We need the upper deck of a quadcopter, on which the user straps a battery pack and payload. Origin above the craft's middle, nose toward -y, sizes in mm.

It rests on eight 5 mm posts with M3 threads at (±12, ±42), (±18.7, -81) and (±12, 105). Two upright camera plates, 2 thick, key into it at x ±10.5, with tabs 4 long at y -83.2 and 3 long at y -58.7, 2 high.

Two 4.4 mm battery leads rise past the tail at (±2.4, 109), and the deck must lift off without unplugging or threading them. The pack rests between y -38 and y 10 and presses with 107 N when the craft climbs at twice its weight. Keep it light. Yearly need: 2,000.

It is flat and drilled, so I rout it from 2 mm phenolic laminate; the 2 mm camera tabs then end flush. Post holes are 3.2 mm, so that M3 screws can enter all eight posts at once. The tail has an open notch between two ears, so the deck lifts clear of the battery leads.

Between the middle posts it narrows to 32.4 mm, and windows lighten it. None lies under the pack, where the deck bends most. With 107 N spread over the pack's 48 mm and the plate taken as hinged at the posts, the moment near y -28 is 0.90 N m. Two windows there would leave 16 mm of width: 900 / (16 x 2² / 6) = 84 MPa. Phenolic bears little more than that, roughly 100 MPa, so they would cut the margin to only 1.2, to save 0.3 g. The worst place is the full width near y -6, with 1.43 N m: 1430 / (32.4 x 2² / 6) = 66 MPa, a margin of 1.5. A stiff pack should move load toward the posts, but this plate still needs a proof load.

CAD program (build123d, mm):

```python
"""Top plate."""

from build123d import *

TOP_T = 2
SIDE_T = 2
M3_CLEAR = 3.2
ARM_POST = (12, 42)
NOSE_POST = (18.7, -81)
TAIL_POST = (12, 105)
NOSE_LOBE = [(10, -92, 1.5), (18.5, -91.5, 7), (24.5, -83, 8), (23, -75, 6), (18.3, -70.5, 3)]
TAIL_EAR = [(17.5, 104, 6), (15, 110.5, 5), (9, 114.5, 2.5), (6, 108, 4), (5, 100.3, 4)]
TOP_OUTLINE = [(5.5, -83.3, 4), (7.8, -87.5, 2), *NOSE_LOBE, (19.7, -38, 4), (16.2, -33, 4), (16.2, 34, 8), (19.7, 47, 14), (15, 65, 30), (13.7, 88.5, 10), (16.3, 97.5, 10), *TAIL_EAR]
TOP_WINDOWS = [  # none under the pack, where the deck bends most
    [(8.2, -64.8, 1.3), (9.7, -70, 2), (8.8, -79, 1.5), (3, -79, 1.5), (2, -72, 2)],
    [(2.3, 19.5, 1), (12, 32.5, 1), (2.3, 32.5, 1)],
    [(4.6, 52, 1), (9.9, 60, 2), (8.8, 76.3, 1), (4.4, 76.3, 1)],
]
TOP_DIAMOND = [(0, -41.5, 3), (-10, -48.5, 1.2), (0, -59.5, 2), (10, -48.5, 1.2)]
CAMERA_W = 19
TABS = [(-83.2, 4), (-58.7, 3)]  # y of the middle, length
TAB_PLAY = 0.05
SLOT_R, SLOT_OVER = 0.8, 0.6  # a slot runs on past its tab until its round corners touch the tab's
ROTORS = {  # side, end, sense seen from above (1 is anticlockwise), angle of one blade
    "rear right": (-1, 1, -1, 1.5), "front right": (-1, -1, 1, 92), "front left": (1, -1, -1, 98.5), "rear left": (1, 1, 1, 62)}
CORNERS = [(side, end) for side, end, _, _ in ROTORS.values()]


def four(x, y):
    return [(side * x, end * y) for side, end in CORNERS]


def pair(x, y):
    return [(-x, y), (x, y)]


def flipped(corners):
    return [(-x, y, r) for x, y, r in reversed(corners)]


def rounded(corners, plane=Plane.XY):
    """A face through corners (x, y, radius)."""
    with BuildSketch(plane, mode=Mode.PRIVATE) as sketch:
        with BuildLine():
            FilletPolyline(*[c[:2] for c in corners], radius=[c[2] for c in corners], close=True)
        make_face()
    face = sketch.sketch.face()
    return face if face.normal_at().dot(plane.z_dir) > 0 else -face


def tab_slots():
    with BuildSketch(mode=Mode.PRIVATE) as slots:
        for y, length in TABS:
            with Locations(*pair((CAMERA_W + SIDE_T) / 2, y)):
                RectangleRounded(SIDE_T + TAB_PLAY, length + 2 * SLOT_OVER, SLOT_R)
    return slots.sketch


POSTS = [*four(*ARM_POST), *pair(*NOSE_POST), *pair(*TAIL_POST)]

with BuildPart() as plate:
    extrude(rounded(TOP_OUTLINE + flipped(TOP_OUTLINE)), TOP_T)
    for window in [TOP_DIAMOND, *TOP_WINDOWS, *map(flipped, TOP_WINDOWS)]:
        extrude(rounded(window), TOP_T, mode=Mode.SUBTRACT)
    extrude(tab_slots(), TOP_T, mode=Mode.SUBTRACT)
    with Locations(*POSTS):
        Hole(M3_CLEAR / 2)

result = plate.part
```
